Heights are from the stem's lower end.
- Function: turns with the handwheel, screws through the bonnet and drives the disc 10.5 mm.
- Disc: 12 mm socket, its floor on the stem's end. A lip, rolled in at 45° from 2.1 mm up to a 9 mm opening, must hold the stem but let it turn; lip top at 4.3 mm.
- Bonnet, shut: Tr 10 x 1.5 nut, 8.5 mm bore, from 19.25 to 43.85 mm; the stem enters from below. A 45° cone, 12 mm wide at 18.25 mm, is the upper stop.
- Packing, shut: 8 mm bore, 44.85 to 52.85 mm, on a smooth surface throughout. Packing nut's top at 62.35 mm.
- Wheel hub: tapered square, 5.8 mm at 72.85 mm, widening 6° a side down to 65.85 mm; hub top at 73.85 mm, then 2.2 mm of washers and an M5 cap nut with 6 mm of thread.
- Loads: 5 N m; 3.3 kN thrust; 200 N down, 31 mm off axis.
- Wet, to 90 °C. Make 20,000 yearly.

The bending load settles the shank: 6.2 N m gives about 140 MPa where the flats leave the hub, which cold-drawn 316 bar carries. At 8 mm it also passes the nut's 8.5 mm bore. The stem is turned from bar and the square milled.

The head is 11.8 mm across with a broad flat end, so 3.3 kN presses on the disc at 32 MPa. Its back slopes at 45° under the lip. Above it a 12.5 mm collar with a 45° upper face meets the bonnet's cone after 10.5 mm.

The drive thread runs from 13 to 33 mm. Shut, 12.7 mm of it is engaged; open, it ends 1.35 mm short of the packing, which runs on plain shank.

The square's flats run out on the shank at 62.4 mm, just clear of the packing nut. Its top end is coned to 7.4 mm to lead in packing and wheel. An M5 tip, 8.2 mm long, enters the cap nut by 5 mm.

The part in CadQuery (millimetres):

```python
"""Stem."""

import cadquery as cq
from math import radians, tan

PORT_D = 20
SEAT_Z = 8.5
SEAT_DEEP = 1
SEAT_ANGLE = 30
DISC_TIP_D = 19.6
DISC_FLOOR = 4
SOCKET_D = 12
SWIVEL_PLAY = 0.1
STEM_D = 8
HEAD_HIGH, HEAD_BEVEL = 2, 0.2  # its broad flat end holds the disc square to the seat
STOP_D, STOP_TOP, STOP_LAND = 12.5, 7.5, 0.8  # this collar meets the bonnet's back seat when the valve is open
DRIVE_D = 10
DRIVE_FROM = 13
DRIVE_TO = 33
SQUARE, SQUARE_TAPER, SQUARE_SUNK = 5.8, 6, 1  # at its small end, which stays under the hub's top; the flats run out on the shank
SQUARE_LEAD_D = 7.4
SQUARE_LEAD = 2
TIP_D = 5
TIP_LONG = 8.2
TIP_LEAD = 0.6
LIFT = 7.5
WHEEL_Z = 87
HUB_BELOW = 2.5
HUB_HIGH = 8
SEAT_SLOPE = tan(radians(SEAT_ANGLE))
SQUARE_SLOPE = tan(radians(SQUARE_TAPER))
DISC_SHUT = SEAT_Z - SEAT_DEEP - (PORT_D - DISC_TIP_D) / 2 / SEAT_SLOPE
DISC_Z = DISC_SHUT + LIFT
HEAD_D = SOCKET_D - 2 * SWIVEL_PLAY
STEM_Z = DISC_Z + DISC_FLOOR
HUB_Z = WHEEL_Z - HUB_BELOW
SQUARE_TOP = HUB_Z + HUB_HIGH - SQUARE_SUNK - STEM_Z
SQUARE_LONG = (STEM_D - SQUARE) / 2 / SQUARE_SLOPE
STEM_LONG = SQUARE_TOP + TIP_LONG


def turned(profile):
    """A solid of revolution from points (radius, height) about Z."""
    return cq.Workplane("XZ").polyline(profile).close().revolve(360, (0, 0, 0), (0, 1, 0))


def stem_foot():
    """Points (radius, height) of the head, the stop collar and the drive thread, with a neck between each two."""
    shank, head, stop, drive, land = STEM_D / 2, HEAD_D / 2, STOP_D / 2, DRIVE_D / 2, STOP_TOP - STOP_LAND
    return [(head - HEAD_BEVEL, 0), (head, HEAD_BEVEL), (head, HEAD_HIGH), (shank, HEAD_HIGH + head - shank),
            (shank, land - (stop - shank)), (stop, land), (stop, STOP_TOP), (shank, STOP_TOP + stop - shank),
            (shank, DRIVE_FROM), (drive, DRIVE_FROM + drive - shank), (drive, DRIVE_TO - (drive - shank)), (shank, DRIVE_TO)]


shank, tip = STEM_D / 2, TIP_D / 2
stem = turned([(0, 0), *stem_foot(), (shank, SQUARE_TOP - SQUARE_LEAD), (SQUARE_LEAD_D / 2, SQUARE_TOP), (tip, SQUARE_TOP),
               (tip, STEM_LONG - TIP_LEAD), (tip - TIP_LEAD, STEM_LONG), (0, STEM_LONG)])
flat = (
    cq.Workplane("XZ")
    .polyline([(SQUARE / 2, SQUARE_TOP), (shank, SQUARE_TOP - SQUARE_LONG), (shank, SQUARE_TOP)])
    .close()
    .extrude(shank, both=True)
)
for angle in (0, 90, 180, 270):
    stem = stem.cut(flat.rotate((0, 0, 0), (0, 0, 1), angle))

result = stem
```
